This part hangs under a can opener's base, houses the bar's lower guide and holds the clamp arm. Datum: the bar's axis and the deck's top; x points over the worktop.

- Base: 2 mm sheet, with M5 studs at x = -12 and 69, y = ±30. Its side walls are 83 mm apart inside, with 5 mm radii.
- Guide liner: 24.6 mm square at its foot, which stands at z = -66, and widening upward by 0.55 degrees a side. A flange round its top, z = -6.5 to -4.4, centres it in the hollow with 0.1 mm of play a side. The 20 mm square bar passes on through.
- Collar above the liner: 28.5 mm square, z = -2.4 to -4.4.
- Clamp arm: two 6.5 mm legs along x at y = ±18, z = -59.5, ending at x = -12.5. Each has an upright 2.8 mm hole at x = -7 for a 2 mm spring pin.
- The worktop lies below z = -14 and comes to x = 25.

The clamp pulls the arm down with 1000 N at x = 69. Splashed with detergent. 4,000 a year.

Hollow body, bosses and mounting flange make one die-casting in A380, powder-coated black. It is drafted both ways from x = 0, with a slide from above for the hollow and the flange's flat top; the leg holes lie along the draw, on fixed pins. The foot too rises by 1 degree each way from x = 0, which is 0.3 mm at its front end: a flat one would lie along the draw without draft, and drag in the die.

The flange runs out to x = 80, so the front studs pull in line with the 1000 N. Between them and the body it bends, so four ribs stiffen it, about 4.1 mm wide where they leave the body, with 4 mm radii in the throat. The stress there is an estimated 156 MPa against a yield of 160, to be tested.

Each leg pries on its boss: 500 × (69 + 12.5) / 23.5 = 1.7 kN at the mouth. The bosses therefore reach down to the sleeve's foot, with 5.1 mm of metal under the legs at x = 0 and 4.9 mm at the mouth.

The leg holes are cored small and drilled to 6.8 mm. The 2 mm pin holes run on above the legs, so a punch can drive the pins onward and free the arm. A 2 mm ledge, 1.8 mm at its front and back, carries the liner; the walls are 2.6 mm, but only 1.6 mm between the hollow and the drilled leg holes. The hollow and the holes are masked from the powder, which builds 0.06 mm or more on a face: the liner's foot has only 0.05 mm of play a side, and would stand off its ledge. The masked metal has only the conversion coat that goes on before the powder.

CAD program (CadQuery, mm):

```python
"""Sleeve."""

from math import asin, cos, radians, sin, tan
import cadquery as cq

DRAFT = 1
SLOPE = tan(radians(DRAFT))
BAR = 20
BAR_R = 2
GUIDE = BAR + 0.4
BASE_T = 2
BASE_H = 14
ROD_Z = -59.5
CLAMP_X = 69
ROD_Y = 18
SEAT_END = -13
ROD_SEAT = 6.8
LOCK_D = 2
LOCK_X = -7
LOCK_EXIT = -46
SLEEVE_BACK, SLEEVE_FRONT, SLEEVE_BOTTOM, SLEEVE_TAPER, SLEEVE_CORNERS = -17.5, 21, -68, 2.5, (5, 9)
SLEEVE_HALF, SLEEVE_WALL, SLEEVE_FLOOR, LEDGE_T = 17.8, 2.6, 6, 2
MOUNT_BACK, MOUNT_FRONT, MOUNT_W, MOUNT_T, MOUNT_DRAFT = -20, 80, 74, 4.8, 0.6
WEB_YS, WEB_ROOT, WEB_TIP = (-13.5, -5, 5, 13.5), (10, 4.5, -13.6), (MOUNT_FRONT - 3, 2.2, -9)  # ribs under the flange: x, width, bottom
WEB_FILLET = 4  # in the throat of the clamp, where those ribs meet the body
BOSS_DEPTH = ROD_Z - SLEEVE_BOTTOM  # the bosses reach down to the sleeve's foot, as the legs bear on their undersides
BOSS_ROWS = [(-16.5, 5.6, 8, 6.5), (-12, 6.6, 12, BOSS_DEPTH), (0, 6.8, 12.5, BOSS_DEPTH), (11, 6.6, 12, BOSS_DEPTH)]  # x, radius, height of the blend, depth
BOSS_ROOT, BOSS_TUCK = 7, 3.5
RIB_Y, RIB_FRONT, RIB_BOTTOM = 5, 23.5, -31
RIB_T = 4  # nearly as wide as the ribs under the flange, whose pull it takes
STUD_HOLE = 5.8
STUD_XS = (-12, CLAMP_X)
STUD_Y = 30
STUDS = [(x, y) for x in STUD_XS for y in (-STUD_Y, STUD_Y)]
LINER_WALL = 2.1
GUIDE_PLAY = 0.1
LINER, LINER_Z = GUIDE + 2 * LINER_WALL, SLEEVE_BOTTOM + LEDGE_T
CORE_DRAFT = 2


def symmetric_plan(side):
    """The outline through the points of one side and their mirror images."""
    points = [(x, -y) for x, y in side] + side[::-1]
    return cq.Sketch().polygon(points + points[:1])


def sleeve_plan(z, inset=0):
    """The sleeve's outline at height z, drafted both ways from x = 0."""
    less = inset + SLEEVE_TAPER * z / SLEEVE_BOTTOM
    back, front, half = SLEEVE_BACK + less, SLEEVE_FRONT - less, SLEEVE_HALF - less
    side = [(back, half + back * SLOPE), (0, half), (front, half - front * SLOPE)]
    plan = symmetric_plan(side)
    for corners, r in zip(("<X", ">X"), SLEEVE_CORNERS):
        plan = plan.reset().vertices(corners).fillet(r - inset)
    return plan.reset().moved(cq.Location(cq.Vector(0, 0, z)))


def sleeve_loft(*plans):
    return cq.Workplane("XY").placeSketch(*plans).loft(ruled=True)


def sleeve_room():
    """The hollow, the pocket for the liner and the bar's way through the ledge; all are masked from the powder"""
    floor, pocket, way = SLEEVE_BOTTOM + SLEEVE_FLOOR, LINER + GUIDE_PLAY, GUIDE + 0.7
    room = sleeve_loft(sleeve_plan(floor, SLEEVE_WALL), sleeve_plan(-BASE_T, SLEEVE_WALL))
    for z, size, radius in (LINER_Z, pocket, BAR_R + LINER_WALL), (SLEEVE_BOTTOM, way, BAR_R):
        opening = (
            cq.Workplane("XY", origin=(0, 0, z))
            .placeSketch(cq.Sketch().rect(size, size).vertices().fillet(radius).reset())
            .extrude(floor - z + 1, taper=-CORE_DRAFT)  # runs 1 mm into the hollow
        )
        room = room.union(opening)
    return room


def sleeve_casting():
    sleeve = sleeve_loft(sleeve_plan(SLEEVE_BOTTOM), sleeve_plan(-BASE_T))
    sleeve = sleeve.faces("<Z").edges().chamfer(1.5)

    # bosses for the clamp arm's legs
    sections = []
    for x, r, blend, depth in BOSS_ROWS:
        under_r = (depth**2 + BOSS_TUCK**2) / (2 * BOSS_TUCK)  # upright where it meets the round side
        middle = asin(depth / under_r) / 2
        sections.append(
            cq.Workplane("YZ", origin=(x, ROD_Y, ROD_Z))
            .moveTo(r, 0)
            .threePointArc(
                (r * cos(radians(30)), r * sin(radians(30))),
                (r * cos(radians(60)), r * sin(radians(60))),
            )
            .tangentArcPoint((-3.5, blend), relative=False)
            .lineTo(-BOSS_ROOT, blend)
            .lineTo(-BOSS_ROOT, -depth)
            .lineTo(r - BOSS_TUCK, -depth)
            .threePointArc((r - under_r * (1 - cos(middle)), -under_r * sin(middle)), (r, 0))
            .close()
            .val()
        )
    boss = cq.Workplane(obj=cq.Solid.makeLoft(sections, True))
    sleeve = sleeve.union(boss).union(boss.mirror("XZ"))

    # under the base
    flange = (
        cq.Workplane("XZ")
        .polyline(
            [(MOUNT_BACK, -BASE_T)]
            + [(x, mount_z(x)) for x in (MOUNT_BACK, 0, MOUNT_FRONT)]
            + [(MOUNT_FRONT, -BASE_T)]
        )
        .close()
        .extrude(MOUNT_W / 2, both=True)
    )
    side = [(x, MOUNT_W / 2 - abs(x) * SLOPE) for x in (MOUNT_BACK, 0, MOUNT_FRONT)]
    plan = symmetric_plan(side).vertices("<X or >X").fillet(8).reset()
    flange = flange.intersect(cq.Workplane("XY").placeSketch(plan).extrude(-BASE_H))
    for y in WEB_YS:
        ends = [
            cq.Workplane("YZ", origin=(x, y, (bottom - BASE_T) / 2)).rect(width, -BASE_T - bottom).val()
            for x, width, bottom in (WEB_ROOT, WEB_TIP)
        ]
        flange = flange.union(cq.Workplane(obj=cq.Solid.makeLoft(ends)))
    feet = [edge for face in flange.faces().vals() for wire in face.innerWires() for edge in wire.Edges()]
    flange = flange.newObject(feet).fillet(1)
    sleeve = sleeve.union(flange)

    # blend under the flange
    sleeve = sleeve.union(sleeve_loft(sleeve_plan(mount_z(0) - 1.5, 0.3), sleeve_plan(mount_z(0) + 0.5, -1.5)))

    # ribs toward the worktop's edge
    root = SLEEVE_FRONT - SLEEVE_WALL
    rib_plan = (
        cq.Workplane("XY", origin=(root, RIB_Y, 0))
        .polyline([(0, -RIB_T / 2), (8, 0.2 - RIB_T / 2), (8, RIB_T / 2 - 0.2), (0, RIB_T / 2)])
        .close()
        .extrude(SLEEVE_BOTTOM)
    )
    rib = (
        cq.Workplane("XZ")
        .polyline([(root, -BASE_T), (root, RIB_BOTTOM - 9), (RIB_FRONT - 0.5, RIB_BOTTOM), (RIB_FRONT, -BASE_T)])
        .close()
        .extrude(SLEEVE_HALF, both=True)
        .intersect(rib_plan)
    )
    sleeve = sleeve.union(rib).union(rib.mirror("XZ"))

    webs = [
        f for f in sleeve.faces().vals()
        if f.normalAt().z < -0.9 and WEB_ROOT[2] < f.Center().z < WEB_TIP[2]
    ]
    throats = [
        max((e for e in web.Edges() if e.BoundingBox().xmax < RIB_FRONT), key=lambda e: e.Center().x)
        for web in webs
    ]
    sleeve = sleeve.newObject(throats).fillet(WEB_FILLET)
    sleeve = sleeve.cut(sleeve_room())

    # the foot's draft, both ways from x = 0
    under_foot = (
        cq.Workplane("XZ")
        .polyline(
            [(x, SLEEVE_BOTTOM + abs(x) * SLOPE) for x in (MOUNT_BACK, 0, SLEEVE_FRONT)]
            + [(SLEEVE_FRONT, SLEEVE_BOTTOM - 1), (MOUNT_BACK, SLEEVE_BOTTOM - 1)]
        )
        .close()
        .extrude(MOUNT_W / 2, both=True)
    )
    return sleeve.cut(under_foot)


def mount_z(x):
    """The drafted underside of the sleeve's flange."""
    return -BASE_T - MOUNT_T + abs(x) * tan(radians(MOUNT_DRAFT))


rod_seats = (
    cq.Workplane("YZ", origin=(SEAT_END, 0, 0))
    .pushPoints([(-ROD_Y, ROD_Z), (ROD_Y, ROD_Z)])
    .circle(ROD_SEAT / 2)
    .extrude(SLEEVE_FRONT - SEAT_END)
)
lock_holes = (
    cq.Workplane("XY", origin=(0, 0, LOCK_EXIT))
    .pushPoints([(LOCK_X, -ROD_Y), (LOCK_X, ROD_Y)])
    .circle(LOCK_D / 2)
    .extrude(SLEEVE_BOTTOM - LOCK_EXIT)
)
stud_holes = cq.Workplane("XY").pushPoints(STUDS).circle(STUD_HOLE / 2).extrude(-BASE_H)

result = sleeve_casting().cut(rod_seats).cut(lock_holes).cut(stud_holes)
```
